Two equal rods, side by side, curl the end of a prosthetic finger as its knuckle turns. Distances are in mm along the rod from its fixed pin.

- Pins of 2 mm at 0 and 40.9; the rod must turn freely on both.
- At the fixed end the pair straddles a 3 mm plate, inside a channel 5.2 mm wide. At the other end each runs in a slot 1.1 mm wide, centred 2 mm from the finger's mid-plane.
- A return spring, 4.6 mm across, lies between the two rods on their centre line. Its far end must push on the rods at 31, with 4 to 6 N. Its near end rests on a part of the finger that moves from 12 to 19.
- The spring must not buckle or fall out sideways.
- Pull on each rod: 33 N in the rated grip, and 167 N when the fixed pin shears as a fuse.
- 150 a year.

Room for thickness is 1.1 mm, so the rod is a flat link of 0.8 mm stainless sheet, cut by laser. Both eyes are then reamed in one jig to 2.02 mm, because their distance sets the fingertip's angle.

The spring needs no housing. Each rod has a window from 11 to 31 mm, 3.5 mm wide. The gap between the rods is 3.2 mm, so the 4.6 mm spring bulges a little way into both windows, and their four edges cage it. The window's far end is the face that the spring pushes on.

Round the window the rod widens to 5.1 mm, which leaves two rails of 0.8 mm. They are the weakest section: 167 N / (2 x 0.8 x 0.8 mm²) = 130 MPa when the fuse pin goes, well below the yield of 304. The shank of 2 x 0.8 mm and the 4 mm eyes see about 105 MPa.

CAD program (CadQuery, mm):

```python
"""Coupling rod. It curls the distal phalanx, and the upper end of its window presses the return spring as the finger shuts."""

import math

import cadquery as cq

LONG, SHORT = 40, 36  # knuckle to middle joint
LINK_PIN = 2
ROD_L = {LONG: 40.9, SHORT: 35.8}  # the short rod keeps the little finger more bent
THIN = 0.8
ROD_WINDOW, WINDOW_W, WINDOW_RAIL = (11, 31), 3.5, 0.8  # the return spring lies in a window of each rod

RUNNING = LINK_PIN + 0.02


def flat_link(span, width, thick, outside, bore):
    """A flat link; each of its two eyes has an outside diameter and a bore."""
    r, half = outside / 2, width / 2
    neck = math.sqrt(r**2 - half**2)  # where the bar meets the eye
    return (
        cq.Workplane("XY")
        .moveTo(neck, -half)
        .lineTo(span - neck, -half)
        .threePointArc((span + r, 0), (span - neck, half))
        .lineTo(neck, half)
        .threePointArc((-r, 0), (neck, -half))
        .close()
        .extrude(thick)
        .edges("|Z")
        .fillet(2)
        .faces(">Z")
        .workplane(origin=(0, 0, 0))
        .pushPoints([(0, 0), (span, 0)])
        .hole(bore)
    )


span = LONG

(start, end), side = ROD_WINDOW, WINDOW_W / 2 + WINDOW_RAIL
edge = [(start - 3.3, 1), (start - 0.5, side), (end + 0.5, side), (end + 3.3, 1)]
frame = cq.Workplane("XY").polyline([(x, -y) for x, y in edge] + edge[::-1]).close().extrude(THIN)
window = (
    cq.Workplane("XY")
    .center((start + end) / 2, 0)
    .rect(end - start, WINDOW_W)
    .extrude(THIN)
    .edges("|Z")
    .fillet(0.2)
)
rod = flat_link(ROD_L[span], 2, THIN, 4, RUNNING).union(frame).cut(window)

result = rod
```
